Four of these parts hold up the roof of a field machine. From the centre of its foot, each rises 1,283 mm and leans 654 mm inward, to the flat underside of a 60 mm wide horizontal tube. The foot stands on a level plate that is 60 mm wide and reaches 42 mm outward, and a 40 mm square cross tie is welded on 963 mm up. Roof and skins weigh 245 kg, so each part carries about 600 N, doubled by jolts. It stands in rain and sun, and at 12 machines a year 48 are needed.

The lean makes bending the main load. If the feet gave no sideways support at all, 1,200 N acting 654 mm off would make 785 N m. A 60 × 60 × 3 tube with its rounded corners has 11.7 cm³ and bears that at about 67 MPa, so S355 tube is comfortable. Its width also matches the tube above and the plate below.

The leg is sawn to 1,440 mm along its axis. Both ends are cut at 27°, so they sit level on their neighbours. The cuts are parallel, and one part therefore serves all four corners.

A slanted cut lengthens the end to 67 mm. At the foot that leaves 8 mm of plate outside it for the weld. The leg has no holes, since everything it carries is welded or tied to it.

The model, in CadQuery:

```python
"""Leg, drawn straight along z from the centre of its foot, x outward. On the machine it is tipped 27 degrees inward, which brings both cuts level."""

import math
import cadquery as cq

LEG = (60, 60, 3)
HEAVY = 12
PLATE = 10
ARM_Z = 925
LEAN = 27
HEAD_Z = 2290
FOOT_Z = ARM_Z + LEG[0] / 2 + HEAVY + PLATE
COS = math.cos(math.radians(LEAN))
LEG_L = (HEAD_Z - LEG[0] / 2 - FOOT_Z) / COS


def box_tube(size, length, start=0, end=0):
    """A length of square or flat tube along z, with its ends mitred across the width."""
    w, h, wall = size
    base = cq.Workplane("XY", origin=(0, 0, -w))
    outer = base.rect(w, h).extrude(length + 2 * w).edges("|Z").fillet(2 * wall)
    bore = (
        base.rect(w - 2 * wall, h - 2 * wall)
        .extrude(length + 2 * w)
        .edges("|Z")
        .fillet(wall)
    )
    start_rise = w * math.tan(math.radians(start))
    end_rise = w * math.tan(math.radians(end))
    mitred = (
        cq.Workplane("XZ")
        .polyline(
            [
                (-w, -start_rise),
                (w, start_rise),
                (w, length + end_rise),
                (-w, length - end_rise),
            ]
        )
        .close()
        .extrude(h, both=True)
    )
    return outer.cut(bore).intersect(mitred)


result = box_tube(LEG, LEG_L, -LEAN, -LEAN)
```
